Ten helicopters a year each need one wheel for the first reduction after the clutch. It sits on top of an upright 8 mm shaft.

Heights are from the upper face of the shaft's top bearing (688, inner ring about 10.5 mm across).
- Pinion: steel, 20 teeth, module 1.25, 37.5 mm away, teeth from 13 to 29.5. Reduction 2:1.
- Torque on this wheel 2.9 N m, at 6,500 rpm.
- Shaft: ends at 29, with a 3 mm cross hole at 7 for a pin.
- The wheel's underside holds the shaft up on the inner ring; the outer ring must stay free.
- Clutch drum on the pinion's axis: 44 mm across up to 10, then 26 mm up to 13.
- A fan disc turns above 31.
- No oil bath; the bay grows warm beside the engine.

Without oil, I want unlike materials in the mesh, so this wheel is acetal against the steel pinion. The ratio sets 40 teeth. Their force is 2.9 / 0.025 = 116 N, and over a 15 mm width the root sees 116 / (15 × 1.25 × 0.39) = 16 MPa, modest for acetal. Acetal grows as it warms, so the teeth are cut with 0.25 mm of backlash.

The teeth lie from 14 to 29, above the drum. Below them the hub is 24 mm across, which passes the drum with 3.5 mm to spare. It is this thick for the pin's sake: a 3 mm pin through the full hub bears on 8 mm of plastic at each side, at about 8 MPa.

A small 10.5 mm foot rests on the bearing's inner ring alone. The blank is turned and reamed, cross-drilled, then hobbed.

CAD program (CadQuery, mm):

```python
"""Lay gear. z from the upper bearing. Its teeth see 16 MPa at full power."""

from math import acos, cos, pi, radians, sin, tan
import cadquery as cq

LEAD_IN = 0.3
DRIVE_MODULE = 1.25
LAY_GEAR_TEETH = 40
WARM_BACKLASH = 0.25  # acetal wheels, which grow as they warm
LAY_D = 8
LAY_TOP = 369
LAY_PINS = (176, 347)
LAY_GEAR_W = 15
LAY_HUB_D = 24
BLOCK_T = 10
LAY_BLOCK_Z = 330


def polar(r, angle):
    return r * cos(radians(angle)), r * sin(radians(angle))


def flank(teeth, module, backlash):
    """Radius and half angle of an involute tooth at its foot, its middle and its tip."""
    pitch_r, pressure = teeth * module / 2, radians(20)
    base_r = pitch_r * cos(pressure)
    foot, tip = max(base_r, pitch_r - 1.25 * module), pitch_r + module
    involute = lambda a: tan(a) - a
    half = lambda r: (pi * module / 2 - backlash) / (2 * pitch_r) + involute(pressure) - involute(acos(base_r / r))
    return [(r, half(r) * 180 / pi) for r in (foot, (foot + tip) / 2, tip)]


def toothed(teeth, low, high, module, backlash):
    """A spur gear with a tooth on +x."""
    side, root_r, step = flank(teeth, module, backlash), (teeth / 2 - 1.25) * module, 360 / teeth
    (foot_r, foot), (middle_r, middle), (tip_r, tip) = side
    profile = cq.Workplane("XY", origin=(0, 0, low)).moveTo(*polar(root_r, -foot))
    for mid in (k * step for k in range(teeth)):
        profile = (
            profile.lineTo(*polar(foot_r, mid - foot))
            .threePointArc(polar(middle_r, mid - middle), polar(tip_r, mid - tip))
            .threePointArc(polar(tip_r, mid), polar(tip_r, mid + tip))
            .threePointArc(polar(middle_r, mid + middle), polar(foot_r, mid + foot))
            .lineTo(*polar(root_r, mid + foot))
            .threePointArc(polar(root_r, mid + step / 2), polar(root_r, mid + step - foot))
        )
    return profile.close().extrude(high - low)


foot = LAY_BLOCK_Z + BLOCK_T
top = LAY_TOP - foot

hub = (
    cq.Workplane("XZ")
    .polyline([
        (0, 0),
        (10.5 / 2, 0),
        (10.5 / 2, 1),
        (LAY_HUB_D / 2 - LEAD_IN, 1),
        (LAY_HUB_D / 2, 1 + LEAD_IN),
        (LAY_HUB_D / 2, top - LAY_GEAR_W),
        (0, top - LAY_GEAR_W),
    ])
    .close()
    .revolve(360, (0, 0, 0), (0, 1, 0))
)

# A bore with a lead-in
gear = (
    toothed(LAY_GEAR_TEETH, top - LAY_GEAR_W, top, DRIVE_MODULE, WARM_BACKLASH)
    .union(hub)
    .faces("<Z")
    .workplane()
    .hole(LAY_D)
    .faces("<Z")
    .edges(cq.selectors.RadiusNthSelector(0))
    .chamfer(LEAD_IN)
)

cross_hole = cq.Workplane("XZ", origin=(0, 0, LAY_PINS[1] - foot)).circle(3 / 2).extrude(LAY_HUB_D, both=True)

result = gear.cut(cross_hole)
```
